The worm takes 17 N m from a servo coupling at 3,000 rpm and turns a bronze wheel of 30 teeth at one tenth of the speed. Its axis stands upright, 60 mm from the wheel's. Heights in mm are from the wheel's axis.

- Wheel: pitch diameter 90, axial module 3, right-hand. Its throat leaves a radius of 12 round the worm's axis.
- Lower bearing: 17 × 47 × 14, from −56 to −42, free to slide in its housing.
- Seal: lip for 38, from 41.5 to 48.5.
- Upper bearing pair: bore 25, from 49 to 83, clamped by an M25 × 1.5 nut 9 thick.
- Coupling hub: bore 16, from 93 to 111.

The worm goes in from above, through the fitted seal and past the fitted wheel. Thrust is 3.3 kN either way. We have no thread grinder. Annual quantity: 1,500.

One tenth of the speed on 30 teeth means three starts. The pitch diameter is what the wheel leaves: 2 × 60 − 90 = 30 mm. The lead angle is then 16.7°.

Assembly from above sets the other diameters. The thread is 36 mm over its tips and passes the 38 mm seal lip. Below it the neck is 22 mm and clears the 24 mm throat, so the lower bearing can go on afterwards, up to its shoulder, with a circlip under it. The seal track has a 20° lead-in to spare the lip.

I turn and thread 16MnCr5 on its centres and case-harden it up to the nut's thread, which stays soft and tough. Journals and seal track are ground; the flanks can only be polished. The bearing pair sits against a 38 mm shoulder that takes the upward thrust; the nut takes the downward. The 16 mm stub sees 21 MPa at 17 N m.

CAD program (CadQuery, mm):

```python
"""Worm."""

import math
import cadquery as cq


def tan(degrees):
    return math.tan(math.radians(degrees))


CENTRE_DISTANCE = 60
PRESSURE_ANGLE = 20
EDGE = 0.5  # lead-in and broken edge
ROOT = -0.5  # a negative corner size is a radius
RELIEF, RELIEF_DEPTH = 0.75, 0.3  # radius and depth of the undercut at a ground shoulder
TIGHT = 0.01  # bearing seat k5, over the bore
SEAL_LEAD = 20  # degrees, on a shaft that enters a lip seal; DIN 3760
DRILL_POINT = 140
FIXED_BEARING = (25, 62, 17)  # 7305 B, back to back, sealed, in a dry room over the input seal
FLOATING_BEARING = (17, 47, 14)  # 6303, in the oil
OUTPUT_SEAL = (38, 62, 7)  # on the wheel's shaft; its track is 38 like the worm's, so both have the same lead-in
INPUT_SEAL = (38, 50, 7)  # in the roof of the oil room, in the worm's spray; the thread passes through it
SEAL_ENTRY_D = 34.8  # where the lead-ins of the 38 tracks begin
LOCKNUT = (25, 38, 9)
WORM_CLIP = (16.2, 1, 1.1, 2.3)  # DIN 471 17: groove, thickness, groove width, ring depth
STARTS, WHEEL_TEETH, WHEEL_MODULE = 3, 30, 3  # axial module
LEAD = STARTS * math.pi * WHEEL_MODULE
WHEEL_PITCH_D = WHEEL_TEETH * WHEEL_MODULE
WORM_PITCH_D = 2 * CENTRE_DISTANCE - WHEEL_PITCH_D
WORM_TIP_D, WORM_ROOT_D, WORM_LENGTH = WORM_PITCH_D + 2 * WHEEL_MODULE, WORM_PITCH_D - 2.5 * WHEEL_MODULE, 44
WORM_GAP = 2  # width of the thread's groove at its root
CENTRE_HOLE, CENTRE_CONE, CENTRE_DEPTH = 4, 8.5, 8  # DIN 332 A
FIXED_AT = 49
FLOATING_AT = -56
NUT_AT = FIXED_AT + 2 * FIXED_BEARING[2]
WORM_BOTTOM, WORM_NECK_D, WORM_NECK_R, TRACK_AT = -62, 22, 2, 35  # the lower end passes the wheel's throat
HUB_LENGTH = 18
HUB_AT = 93
WORM_STUB_D = 16
LEAD_IN = (OUTPUT_SEAL[0] - SEAL_ENTRY_D) / 2 / tan(SEAL_LEAD)
WORM_TOP = HUB_AT + HUB_LENGTH
FLOATING_TOP = FLOATING_AT + FLOATING_BEARING[2]
WORM_LOWER = [
    (FLOATING_BEARING[0] + TIGHT, WORM_BOTTOM, EDGE), (FLOATING_BEARING[0] + TIGHT, FLOATING_TOP, -RELIEF), (WORM_NECK_D, FLOATING_TOP, 0.3),
    (WORM_NECK_D, -WORM_LENGTH / 2 - 3, -WORM_NECK_R), (WORM_TIP_D, -WORM_LENGTH / 2 + 3)]
WORM_WAIST = [
    (WORM_TIP_D, WORM_LENGTH / 2 - 3), (WORM_NECK_D, WORM_LENGTH / 2 + 3, -WORM_NECK_R), (WORM_NECK_D, TRACK_AT, -WORM_NECK_R),
    (SEAL_ENTRY_D, TRACK_AT), (INPUT_SEAL[0], TRACK_AT + LEAD_IN)]
WORM_UPPER = [
    (INPUT_SEAL[0], FIXED_AT, 1), (FIXED_BEARING[0] + TIGHT, FIXED_AT, -RELIEF), (FIXED_BEARING[0] + TIGHT, NUT_AT), (LOCKNUT[0], NUT_AT + 1),
    (LOCKNUT[0], HUB_AT, 1), (WORM_STUB_D, HUB_AT, ROOT), (WORM_STUB_D, WORM_TOP, EDGE)]
WORM_GROOVES = [(WORM_CLIP[0], FLOATING_AT - WORM_CLIP[2], WORM_CLIP[2]), (LOCKNUT[0] - 2.3, NUT_AT - 0.5, 3)]
WORM_RELIEFS = [(FLOATING_BEARING[0], FLOATING_TOP - RELIEF), (FIXED_BEARING[0], FIXED_AT + RELIEF)]
TURN = (360, (0, 0, 0), (0, 1, 0))  # a full revolution about the shaft's axis


def half_section(corners):
    """Half the section of a turned shape, with its chamfers and radii."""
    points = [(c[0] / 2, c[1]) for c in corners]
    section = cq.Sketch().polygon(points + points[:1])
    for d, z, size in (c for c in corners if len(c) == 3):
        section.reset().vertices(cq.selectors.NearestToPointSelector((d / 2, z, 0)))
        if size > 0:
            section.chamfer(size)
        else:
            section.fillet(-size)
    return cq.Workplane("XZ").placeSketch(section.reset())


def groove(floor, z, width, depth=2):
    """Section of a groove in a shaft; a negative depth gives one in a bore."""
    outer = floor + 2 * depth
    return half_section([(floor, z), (outer, z), (outer, z + width), (floor, z + width)])


def undercut(seat, z):
    x = seat / 2 - RELIEF_DEPTH + RELIEF + 0.5
    return cq.Workplane("XZ").pushPoints([(x, z)]).slot2D(1 + 2 * RELIEF, 2 * RELIEF)


def centre_hole(size=1.0):
    hole, cone, depth = (size * v for v in (CENTRE_HOLE, CENTRE_CONE, CENTRE_DEPTH))
    return half_section([
        (0, 0), (cone, 0), (hole, (hole - cone) / 2 / tan(30)), (hole, -depth), (0, -depth - hole / 2 / tan(DRILL_POINT / 2))
    ]).revolve(*TURN)


def worm_groove():
    """Two turns of one start, the lower end on +x at z = 0."""
    deep = (WORM_TIP_D - WORM_ROOT_D) / 2 + 0.5
    mouth = WORM_GAP / 2 + deep * tan(PRESSURE_ANGLE)
    section = half_section([(WORM_ROOT_D, -WORM_GAP / 2), (WORM_ROOT_D + 2 * deep, -mouth), (WORM_ROOT_D + 2 * deep, mouth), (WORM_ROOT_D, WORM_GAP / 2)])
    helix = cq.Wire.makeHelix(LEAD, LEAD, WORM_PITCH_D / 2)
    path = cq.Wire.assembleEdges(helix.Edges() + helix.moved(cq.Location((0, 0, LEAD))).Edges())
    return section.sweep(path, isFrenet=True, transition="transformed")


worm = half_section([(0, WORM_BOTTOM), *WORM_LOWER, *WORM_WAIST, *WORM_UPPER, (0, WORM_TOP)]).revolve(*TURN)
for cut in WORM_GROOVES:
    worm = worm.cut(groove(*cut).revolve(*TURN))
for relief in WORM_RELIEFS:
    worm = worm.cut(undercut(*relief).revolve(*TURN))
centre = centre_hole(0.5)
worm = worm.cut(centre.translate((0, 0, WORM_TOP)))
worm = worm.cut(centre.rotate((0, 0, 0), (1, 0, 0), 180).translate((0, 0, WORM_BOTTOM)))

# the starts don't touch each other, so the whole thread is one cut
turns = worm_groove().solids().val()
thread = cq.Compound.makeCompound(
    [turns.moved(cq.Location((0, 0, -LEAD), (0, 0, 1), 360 * start / STARTS)) for start in range(STARTS)])
worm = worm.cut(thread)

result = worm
```
